Please design the turntable of a small desktop robot arm: it turns on the base and carries the shoulder servo. We need 100 a year, for indoor use up to 35 °C.

Datum: waist axis is z, table is z = 0.
- Base: greased drum rim, top at z = 56, 92 inside and 98 outside. The turntable should touch it only when it tilts.
- Waist horn: face at z = 56.2, centring ring 7.8 across and 1 high, two 2.5 screws at x = ±7. Torque up to 0.85 N m.
- Shoulder servo: axis parallel to y at x = 13, z = 97; horn face at y = 1.5, toward -y. The horn is 20 across and 2.5 thick; the upper arm's two 2.5 screws, 7 from the axis, reach through it to y = 7.1. Ear tops lie 17.6 behind that face. The case is 40.7 x 19.7; the ears reach 37.25 to one side of the axis and 16.75 to the other. You choose its angle.
- The upper arm swings in front of y = 1.5, with up to 0.62 N m.
- A rubber band 4 wide ties on at x = -22, y = -4.8, z = 70.7 and pulls with 13 N.

The piece is a disc with one upright, printed in PLA with the disc down.

The disc is 96 across, so it overlaps the rim by 2 mm all round, 0.2 above it. After a quarter of a degree of tilt the rim takes the moment. The two horn screws carry 0.85 / 0.014 = 61 N each, so their holes are drilled to 2.55 for little play.

The upright's front stands at y = 5, 3.5 clear of the upper arm and 1 clear of the horn's back. Its rim is 16 thick at the top and 20.5 at the disc, where the overturning moment is largest, and its neck flares into the disc. A recess from the back brings the ears to y = 19.1 and leaves 14.1 there. The shaft's hole is 17.5 across, so that the tips of the upper arm's screws turn in it 0.5 clear.

The servo lies at 45°. Pointing straight down, its ears would reach 37.25 below the axis, and the disc's top is 36.4 below it. At 45° the seat also prints without support.

The band ties to a closed eye, whose 3 mm bar has rounded edges so as not to cut it.

The model, in CadQuery:

```python
"""Turntable. Drawn at its height over the table."""

from math import acos, atan2, cos, degrees, radians, sin
import cadquery as cq


class STANDARD:
    length, width, ear, pitch, rows = 40.7, 19.7, 2.4, 49.5, (-5, 5)
    up, nose = 10, 10.1
    collar, collar_top, idler = 13, 12.4, 10
    face, horn_holes = 20, 7


STANDARD.mid = STANDARD.nose - STANDARD.length / 2  # middle of the case, from the output
STANDARD.ear_holes = [(STANDARD.mid + end * STANDARD.pitch / 2, y) for end in (-1, 1) for y in STANDARD.rows]
STANDARD.seat = STANDARD.face - STANDARD.ear  # from the ears' top to the horn's face
SPIGOT_H = 1
SEAT_PLAY = 0.5  # round a servo's case
FIT = 0.3  # lead-in of the servo's seat, and its spare depth
LEAD_IN = 0.5
PILOT_STANDARD = 2.3
FITTED_STANDARD = 2.55  # drilled for the two 2.5 screws of a round horn, whose shanks carry its torque with 0.4 degrees of play
SPIGOT_HOLE = 8.2
SHAFT_HOLE = 17.5
DRUM_H = 56
RIM_GAP = 0.2  # after a quarter of a degree of tilt the disc slides on the drum's greased rim, which takes the moment off the horn
DISC_D, DISC_T, DISC_Z = 96, 4.4, DRUM_H + RIM_GAP
SHOULDER_X, SHOULDER_Y, SHOULDER_Z = 13, 1.5, 97  # middle of the shoulder horn's face
SERVO_SLANT = 45
HEAD_R, HEAD_RIM, UPRIGHT_FRONT, UPRIGHT_BACK_TOP, UPRIGHT_BACK_FOOT = 24.5, 3, 5, 21, 25.5
UPRIGHT_HEEL, UPRIGHT_KNEE, UPRIGHT_NECK, UPRIGHT_TOE = -34, (-25, 88), [(25.5, 70), (28, 63)], 35  # the neck flares into the disc
RECESS_HEEL, RECESS_KNEE, RECESS_TOE = -26, (-19, 89), 15.5
EYE_X, EYE_Y, EYE_T, EYE_W, EYE_H, EYE_BAR, EYE_EDGE_R = -22, -6, 6, 14, 11.6, 3, 1.3


def polar(radius, angle):
    return cq.Vector(radius * cos(radians(angle)), radius * sin(radians(angle)))


def mouth(z, d, size=LEAD_IN):
    """The cone that gives a hole its lead-in; the hole goes up from z."""
    return cq.Solid.makeCone(d / 2 + size, d / 2, size, cq.Vector(0, 0, z), cq.Vector(0, 0, 1))


def case_room(servo, depth):
    """The pocket that locates a servo's case, with its lead-in at z = 0."""
    size = servo.length + SEAT_PLAY, servo.width + SEAT_PLAY
    middle = cq.Workplane("XY", origin=(servo.mid, 0, 0))
    lead_in = middle.rect(size[0] + 2 * FIT, size[1] + 2 * FIT).extrude(FIT, taper=45)
    return middle.rect(*size).extrude(depth).union(lead_in)


def servo_seat(servo, pilot, pilot_depth, shaft_hole):
    """What a link leaves free for a servo that comes shaft first: z = 0 is the face under the ears, +z goes into the link."""
    idler = (
        cq.Workplane("XY", origin=(-servo.collar / 2, 0, 0))
        .slot2D(1.3 * servo.idler + 1, servo.idler + 1)
        .extrude(servo.collar_top - servo.ear + FIT)
    )
    shaft = (
        cq.Workplane("XY", origin=(0, 0, servo.up - servo.ear))
        .circle(shaft_hole / 2)
        .extrude(servo.face - servo.up)
    )
    pilots = cq.Workplane("XY").pushPoints(servo.ear_holes).circle(pilot / 2).extrude(pilot_depth)
    return case_room(servo, servo.up - servo.ear + FIT).union(idler).union(shaft).union(pilots)


DISC_TOP = DISC_Z + DISC_T
SHOULDER_SEAT_Y = SHOULDER_Y + STANDARD.seat


def upright_outline(y, radius, heel, knee, neck):
    """A round head on a slanting back; neck is the run of points from the head's front down to the disc."""
    centre = cq.Vector(SHOULDER_X, SHOULDER_Z)
    to_knee = cq.Vector(*knee) - centre
    leaves = degrees(atan2(to_knee.y, to_knee.x) - acos(radius / to_knee.Length))
    back, front = centre + polar(radius, leaves), centre + polar(radius, -35)
    flare = (2 * (neck[-1][0] - neck[-2][0]), neck[-1][1] - neck[-2][1])
    slope = (back - cq.Vector(*knee)).normalized()
    return (
        cq.Workplane("XZ", origin=(0, y, 0))
        .moveTo(front.x, front.y)
        .spline(neck, tangents=[polar(1, -125), flare], includeCurrent=True)
        .lineTo(heel, DISC_TOP - 1)
        .spline([knee], tangents=[(0, 1), slope], includeCurrent=True)
        .lineTo(back.x, back.y)
        .threePointArc(centre + polar(radius, 45), front)
        .close()
    )


top = SHOULDER_Z + HEAD_R
upright = (
    upright_outline(UPRIGHT_FRONT, HEAD_R, UPRIGHT_HEEL, UPRIGHT_KNEE, [*UPRIGHT_NECK, (UPRIGHT_TOE, DISC_TOP - 1)])
    .extrude(UPRIGHT_FRONT - UPRIGHT_BACK_FOOT - 1)
    .faces("<Y")
    .edges("not <Z")
    .fillet(2.5)
)
behind = (
    cq.Workplane(cq.Plane((0, UPRIGHT_BACK_TOP, top), (1, 0, 0), (0, top - DISC_TOP, UPRIGHT_BACK_FOOT - UPRIGHT_BACK_TOP)))
    .rect(200, 200)
    .extrude(20)
)
recess = upright_outline(
    SHOULDER_SEAT_Y, HEAD_R - HEAD_RIM, RECESS_HEEL, RECESS_KNEE, [(RECESS_TOE + 5, 73), (RECESS_TOE, DISC_TOP - 1)]
).extrude(-UPRIGHT_BACK_FOOT)
upright = upright.cut(behind).cut(recess)

disc_profile = (
    cq.Sketch()
    .polygon([
        (0, DISC_Z), (DISC_D / 2, DISC_Z), (DISC_D / 2, DISC_TOP - 2.5),
        (DISC_D / 2 - 3.5, DISC_TOP), (0, DISC_TOP), (0, DISC_Z),
    ])
    .vertices(">Y and (not <X)")
    .fillet(4)
)
disc = cq.Workplane("XZ").placeSketch(disc_profile).revolve(360, (0, 0, 0), (0, 1, 0))

shoulder_servo = (
    servo_seat(STANDARD, PILOT_STANDARD, 9, SHAFT_HOLE)
    .rotate((0, 0, 0), (0, 0, 1), SERVO_SLANT)
    .rotate((0, 0, 0), (1, 0, 0), 90)
    .translate((SHOULDER_X, SHOULDER_SEAT_Y, SHOULDER_Z))
)

# Eye for the rubber band
eye = (
    cq.Workplane("YZ", origin=(EYE_X - EYE_T / 2, EYE_Y, DISC_TOP + EYE_H / 2))
    .rect(EYE_W, EYE_H)
    .rect(EYE_W - 2 * EYE_BAR, EYE_H - 2 * EYE_BAR)
    .extrude(EYE_T)
    .edges("|X and >Z")
    .fillet(2)
    .faces("|X")
    .edges("not <Z")
    .fillet(EYE_EDGE_R)
)

# The base horn's ring centres the disc
underside = cq.Workplane("XY", origin=(0, 0, DISC_Z))
spigot = underside.circle(SPIGOT_HOLE / 2).extrude(SPIGOT_H + 0.4)
horn_screws = (
    underside.pushPoints([(-STANDARD.horn_holes, 0), (STANDARD.horn_holes, 0)])
    .circle(FITTED_STANDARD / 2)
    .extrude(DISC_T)
)

result = (
    upright.union(disc)
    .cut(shoulder_servo)
    .union(eye)
    .cut(spigot)
    .cut(horn_screws)
    .cut(cq.Workplane(obj=mouth(DISC_Z, SPIGOT_HOLE)))
)
```
